Two stereo cameras on the front of an indoor delivery robot need a black housing that takes knocks from hands and bags, 3,000 a year. Take as datum the middle of the carrying bracket's front face, at the height of its two screws, which stand 62 mm to each side and reach forward through 38 mm spacers: the level camera's lenses end 62.5 mm ahead, 0.5 mm above and 23 mm to the left, the floor camera's end 49 mm ahead, 16 mm below and 23 mm to the right, looking 50 degrees down, and each has two 9 mm lenses 22 mm apart that see 90 by 65 degrees. The lenses stand 3 mm out of a body 42 mm wide, 18 mm high and 16 mm deep. Doors move below and a head cover lies above, so the housing stays within 200 mm width, 40 mm below and 30 mm above the datum and 75 mm ahead of it, and both cameras look through glued 1 mm panes.

Polycarbonate, 2 mm thick, because the pod sticks out where bags swing. The chin is 2.5 mm thick, so 1.5 mm stays behind its pane. At the tip only 1 mm stays, over a height of 14 mm, and the glued pane makes it up to 2 mm. It is moulded along the robot's length, so the shell, both screw bosses and their holes draw the same way, with the gate on the hidden rear rim. The 3.5 mm screws come from behind through the spacers.

The floor camera would look through a curved underside, so the chin is cut to a flat facet square to its view. Its opening is 40 x 15 mm. The lenses end 3 mm behind the pane's seat, where a 45 degree half angle has spread 3 mm beyond the 4.5 mm lens radius: 7.5 mm, and 9 mm is free. The level camera sits closer to its pane and needs only 36 x 11 mm. The lower front edge of its body, though, sets the chin's thickness: it would clear the inside of a 3 mm chin by only 0.2 mm, less than a bent bracket holds. At 2.5 mm the chin leaves it 0.7 mm.

Both panes lie in rebates 1 mm deep and are much longer than the openings, which leaves room for glue. The roof runs 11 mm further back than the lower half, to pass under the head cover.

The part in CadQuery (millimetres):

```python
"""Camera pod, in the robot's coordinates: -X is forward, +Y is right, and the brief's datum lies at (-162, 0, 932)."""

import math
import cadquery as cq

PIN_DRAFT = 0.6  # of bosses and their holes
POD_Z, POD_BACK, POD_HOOD = 929, -162, -151  # its roof runs on under the head shell
POD = ((-148, 91, 25.6, 30.7), (-165, 90, 25, 29.6), (-180, 89, 24.5, 28.7), (-198, 86, 23.8, 27.2), (-212, 78, 22.6, 24.8), (-222, 64, 20, 21),
       (-227, 48, 15, 15))  # x, half width, height above and below its middle
POD_OUTLINE = ((0, 0.83), (0.13, 0.81), (0.27, 0.79), (0.45, 0.89), (0.68, 1), (0.92, 0.7), (1, 0), (0.91, -0.68), (0.66, -0.98), (0.3, -1), (0, -1))  # three lobes on top
CHIN, CHIN_TILT, CHIN_HALF = (-214, 913), 50, 52  # the facet under the pod: its middle, how far it looks down, half its width
POD_WINDOW, POD_EYE = (96, 20, 1), (23, 40, 15)  # the pane in that facet; y, length and height of the floor camera's opening
NOSE_WINDOW, NOSE_EYE = (88, 14, 932.5), (36, 11)  # length, height and z of the black pane flush in the pod's tip; the level camera's opening
PILOT = {2.9: 2.3, 3.5: 2.8, 4.2: 3.3}  # for tapping screws
POD_SCREW_Y = 62
POD_SPACER = 38
CAMERA_Z = POD_Z + 3
SIDES = (1, -1)  # right, left
X = cq.Vector(1, 0, 0)
Y = cq.Vector(0, 1, 0)


def whole(points):
    """A symmetric outline from its right half."""
    return [*points, *((x, -y) for x, y in reversed(points) if y)]


def peg(point, way, d, length, draft):
    """A boss, cup or hole that is d across at point and widens along way."""
    return cq.Solid.makeCone(d / 2, d / 2 + length * math.tan(math.radians(draft)), length, cq.Vector(point), way)


def ring(points):
    return cq.Wire.assembleEdges([cq.Edge.makeSpline(points, periodic=True, parameters=list(range(len(points) + 1)))])


def inward(net, depth):
    """Rings of points, moved into their body square to its surface."""
    caps = [(r[len(r) // 4] - r[0]).cross(r[len(r) // 2] - r[0]).normalized() for r in (net[0], net[-1])]
    out = []
    for i, row in enumerate(net):
        moved = []
        for k, point in enumerate(row):
            along = row[(k + 1) % len(row)] - row[k - 1]
            below = along.cross(point - net[i - 1][k]).normalized() if i else -caps[0]
            above = along.cross(net[i + 1][k] - point).normalized() if i + 1 < len(net) else caps[1]
            moved.append(point - (below + above) * (depth / (1 + below.dot(above))))
        out.append(moved)
    return out


def run_inside(solid, point, way):
    """How far a ray from inside runs before it leaves the solid."""
    start = cq.Vector(point)
    return cq.Edge.makeLine(start, start + way * 100).intersect(solid).Edges()[0].Length()


def pod_outline(x, half, above, below):
    return [cq.Vector(x, u * half, POD_Z + v * (above if v > 0 else below)) for v, u in whole([(v, u) for u, v in POD_OUTLINE])]


def pod_body(depth):
    return cq.Solid.makeLoft([ring(points) for points in inward([pod_outline(*row) for row in POD], depth)])


def boss(point, way, screw):
    return peg(point, way, 2 * screw, 70, PIN_DRAFT)


def opening(plane, at, length, height, radius, way):
    """A rounded rectangle, placed in a plane's coordinates and extruded along way."""
    face = cq.Sketch().rect(length, height).vertices().fillet(radius).reset().faces().val()
    return cq.Solid.extrudeLinear(face.moved(plane.location * cq.Location(at)), way)


LOOK = cq.Vector(-math.cos(math.radians(CHIN_TILT)), 0, -math.sin(math.radians(CHIN_TILT)))
FACET = cq.Plane(origin=(CHIN[0], 0, CHIN[1]), xDir=-Y, normal=LOOK)  # Y runs up the chin
POD_TIP = cq.Plane(origin=(POD[-1][0], 0, NOSE_WINDOW[2]), xDir=-Y, normal=-X)


def pod_skin(depth):
    """The pod with the facet in its chin, from which one camera sees the floor from 0.1 to 3 m ahead of the bumper"""
    # The chin is 1.25 times as thick as the wall: more would crowd the level camera's body
    outlines = [
        [FACET.toWorldCoords((u * (CHIN_HALF + depth + rise / 2), v * 60, rise - 1.25 * depth)) for u, v in ((-1, -1), (1, -1), (1, 1), (-1, 1))]
        for rise in (0, 30)
    ]
    hollow = cq.Solid.makeLoft([cq.Wire.makePolygon(points, close=True) for points in outlines], True)
    return cq.Workplane(obj=pod_body(depth)).cut(hollow)


behind_pod = (
    cq.Workplane("XZ")
    .polyline([(POD_BACK, POD_Z - 50), (POD_BACK, POD_Z), (POD_HOOD, POD_Z + 16), (POD_HOOD, POD_Z + 50), (0, POD_Z + 50), (0, POD_Z - 50)])
    .close()
    .extrude(300, both=True)
)
pod_screws = [(POD_BACK - POD_SPACER, side * POD_SCREW_Y, CAMERA_Z) for side in SIDES]

inside = pod_skin(2)
for point in pod_screws:
    inside = inside.cut(boss(point, -X, 3.5))

pod = pod_skin(0).cut(behind_pod).cut(inside)
for point in pod_screws:
    pod = pod.cut(peg(point, -X, PILOT[3.5], run_inside(pod_body(2), point, -X) - 2, -PIN_DRAFT))

# the pane's rebate
pod = pod.cut(opening(FACET, (0, -0.6, -POD_WINDOW[2]), POD_WINDOW[0] + 0.3, POD_WINDOW[1] + 1.5, 6, X * -3))
pod = pod.cut(opening(POD_TIP, (0, 0, 0), NOSE_WINDOW[0] + 0.3, NOSE_WINDOW[1] + 0.3, 6, X * POD_WINDOW[2]))
for plane, side, eye in ((FACET, 1, POD_EYE[1:]), (POD_TIP, -1, NOSE_EYE)):
    pod = pod.cut(opening(plane, (-side * POD_EYE[0], 0, -POD_WINDOW[2]), *eye, 4, X * 6))

result = pod
```
